A milling machine's knee is raised by an upright screw, and this bush guides the screw's 35 mm journal in a 25 mm thick iron shelf with a 41 mm bore. Taking the shelf's top as datum, the hub of a bevel wheel turns with the screw 5 mm above it and must find a stop there when the screw is pulled down, and a thrust bearing sits flat against the underside. With the knee at its lowest, the wheel's drive loads the journal sideways with about 2.5 kN, at up to 116 rpm; oil drips through the wheel 21 mm from the axis and has to reach the thrust bearing and the screw below, and one bush goes into each of 200 machines a year.

A slow, oiled steel journal with a side load suits tin bronze, CuSn12, turned from bar. Over the 35 mm bore and nearly 30 mm of length, 2.5 kN is a mean pressure of 2.4 MPa.

The body is 41.05 mm, so it holds in the 41 mm bore by its fit alone. Pressing closes the bore by about 0.04 mm. I therefore turn it to 35.09 mm, which leaves 0.05 mm of running play. The body is 25 mm long and ends flush, so the thrust bearing still sits flat.

A flange 4.9 mm high stands 0.1 mm under the wheel's hub. If the screw is pulled down, the hub lands on bronze instead of iron. At 47 mm across, the flange also catches the oil that falls 21 mm from the axis.

A broached groove, 4 mm wide and about 1.3 mm deep, runs the full length and leads that oil down.

The model, in build123d:

```python
"""Lift bush. Its groove lets the oil down to the thrust bearing and the screw."""

import functools
import math
from build123d import *

CUT = Mode.SUBTRACT
HERE = Location()
RUN = 0.05
DRIVE_FIT = 0.05
BUSH_CLOSING = 0.04


def outline(points):
    """A sketch through the corners (u, v) or (u, v, radius)."""
    corners, path = [Vector(p[0], p[1]) for p in points], []
    for k, (point, here) in enumerate(zip(points, corners)):
        if len(point) < 3:
            path.append((here,))
            continue
        before, after = (corners[k - 1] - here).normalized(), (corners[(k + 1) % len(corners)] - here).normalized()
        half = math.acos(before.dot(after)) / 2
        leg = point[2] / math.tan(half)
        path.append((here + before * leg, here + (before + after).normalized() * (point[2] / math.sin(half) - point[2]), here + after * leg))
    return joined(path)


def joined(path):
    """A face bounded by corners and three-point arcs, with straight lines between them."""
    edges = []
    for this, following in zip(path, path[1:] + path[:1]):
        if len(this) == 3:
            edges.append(Edge.make_three_point_arc(*this))
        if (Vector(this[-1]) - Vector(following[0])).length > 1e-5:
            edges.append(Edge.make_line(this[-1], following[0]))
    return Face(Wire(edges))


def span(size):
    return size if isinstance(size, tuple) else (-size, size)


def across(axis, at):
    return {"X": Plane.YZ.offset(at), "Y": Plane.XZ.offset(-at), "Z": Plane.XY.offset(at)}[axis].location


def prism(axis, points, length, mode=Mode.ADD, seat=HERE):
    """An outline extruded along X (y, z), Y (x, z) or Z (x, y). length: (from, to), or a half length."""
    start, end = sorted(span(length))
    place = seat * across(axis, end if axis == "Y" else start)
    extrude(outline(points).moved(place), end - start, dir=Plane(place).z_dir, mode=mode)


def oblong(u, v, r=0):
    (u0, u1), (v0, v1) = span(u), span(v)
    return [(a, b, r) if r else (a, b) for a, b in ((u0, v0), (u1, v0), (u1, v1), (u0, v1))]


def block(x, y, z, r=0, axis="Z", mode=Mode.ADD, seat=HERE):
    """A box between limits, its edges along the axis rounded by r."""
    u, v, length = {"X": (y, z, x), "Y": (x, z, y), "Z": (x, y, z)}[axis]
    prism(axis, oblong(u, v, r), length, mode, seat)


def pattern(solid, seats, mode):
    add([solid.moved(seat) for seat in (seats if isinstance(seats, list) else [seats])], mode=mode)


def turned(points, seats=HERE, mode=Mode.ADD):
    """A profile (radius, z) revolved about each seat's axis."""
    pattern(Solid.revolve(outline(points).moved(Plane.XZ.location), 360, Axis.Z), seats, mode)


def stepped(start, *steps, hole=0, edge=0.5, seats=HERE, mode=Mode.ADD):
    """A shaft or bore from start, in steps of (diameter, up to z); a shaft is chamfered at both ends."""
    edge, points, z = edge * (mode != CUT), [], start
    for d, end in steps:
        points, z = points + [(d / 2, z), (d / 2, end)], end
    if edge:
        points = [(points[0][0] - edge, start), (points[0][0], start + edge), *points[1:-1], (points[-1][0], z - edge), (points[-1][0] - edge, z)]
    r, lead_in = hole / 2, edge * (hole > 0)
    turned([(r + lead_in, start), *points, (r + lead_in, z), *([(r, z - lead_in), (r, start + lead_in)] if lead_in else [])], seats, mode)


@functools.cache
def make_bush(d, outside, length):
    """A flanged bronze bush; the flange lies above z = 0."""
    with BuildPart() as bush:
        stepped(-length, (outside, 0), (outside + 6, 4.9), hole=d + RUN + BUSH_CLOSING, edge=0.8)
    return bush.part


with BuildPart() as bush:
    add(make_bush(35, 41 + DRIVE_FIT, 25))
    block((0, 18.8), 2, (-25, 5), mode=CUT)

result = bush.part
```
